In a water purifier, a lamp chamber made of upright 316 tube, 38 mm outside with a 1.5 mm wall, needs its lower end closed. The same part ties the chamber to the cabinet. Datum: the tube's axis at its lower end.

- Shut the tube permanently against 3 bar, and 9 bar at proof. The water is ultrapure, at 5 to 35 °C.
- Offer a flat floor inside the tube for a loose plastic ring.
- The cabinet's upright, painted steel front wall lies 29 mm from the axis. It has an M4 thread 12 mm below datum, straight in front of the axis, reached from the chamber's side. Two plastic clips on the wall, 75 and 234 mm above datum, hold the chamber.
- Connect the chamber electrically to that wall.
- Keep the chamber from turning when a gland nut on its top is tightened with a spanner.
- A second chamber stands 50 mm to the side.
- Make 1,000 a year.

One piece of sheet can be both lid and bracket, so the floor is laser-cut from 1.5 mm stainless steel 316 and bent once. It welds to the 316 tube and suits pure water.

The disc is 43 mm across. The tube stands on it and leaves a 2.5 mm ledge all round for the weld. The pressure pushes the disc off the tube's end, so it hangs on the weld round the tube's 38 mm outside. Taken as a plate that is only supported there, it sees 1.24 x 0.9 x 19² / 1.5² = 179 MPa at proof, below the roughly 200 MPa at which 316 yields. A 1 mm sheet would see 403 MPa.

A 16 mm wide tab runs forward and bends down flat against the front wall. Its 4.5 mm hole takes an M4 screw, which earths the chamber. The wall is painted, so the current goes through the screw: a toothed washer under its head bites into the tab, and the thread is kept free of paint. The screw sits 29 mm off the axis, so it also takes the gland nut's torque. Because the tab points down, a screwdriver reaches the screw underneath the disc.

The part in OpenSCAD (millimetres):

```openscad
// UV floor.
// The tube stands on it. Its tab is screwed to the front wall: that earths the chamber and takes the gland nut's torque.
// The origin is on the tube's axis at the disc's underside, 1.5 mm below the tube's end; the front wall lies toward -y.

$fn = 96;

CLEAR_4 = 4.5;
SHEET = 1.5;
BEND = 3;
LIP = 17;
FRONT_Y = 131;
Y0 = FRONT_Y + SHEET;
CLIP_FOOT = 10;
UV_D = 38;
UV_TAB = 12;
UV_Y = Y0 + CLIP_FOOT + UV_D / 2;
TAB_WIDTH = 16;
edge = Y0 + BEND - UV_Y;
eps = 0.01;

// Side view of the tab: x is the part's y, y is its z.
module tab_profile() {
    translate([edge, 0])
        square([-edge, SHEET]);

    // The bend, a quarter of a ring
    translate([edge, SHEET - BEND])
        intersection() {
            difference() {
                circle(r = BEND);
                circle(r = BEND - SHEET);
            }
            translate([-BEND, 0])
                square(BEND);
        }

    translate([edge - BEND, SHEET - BEND - LIP])
        square([SHEET, LIP]);
}

module uv_floor() {
    difference() {
        union() {
            cylinder(r = UV_D / 2 + 2.5, h = SHEET);
            rotate([90, 0, 90])
                linear_extrude(height = TAB_WIDTH, center = true)
                    tab_profile();
        }

        // Screw hole to the front wall
        translate([0, edge, SHEET - UV_TAB])
            rotate([90, 0, 0])
                cylinder(d = CLEAR_4, h = BEND + eps);
    }
}

uv_floor();
```
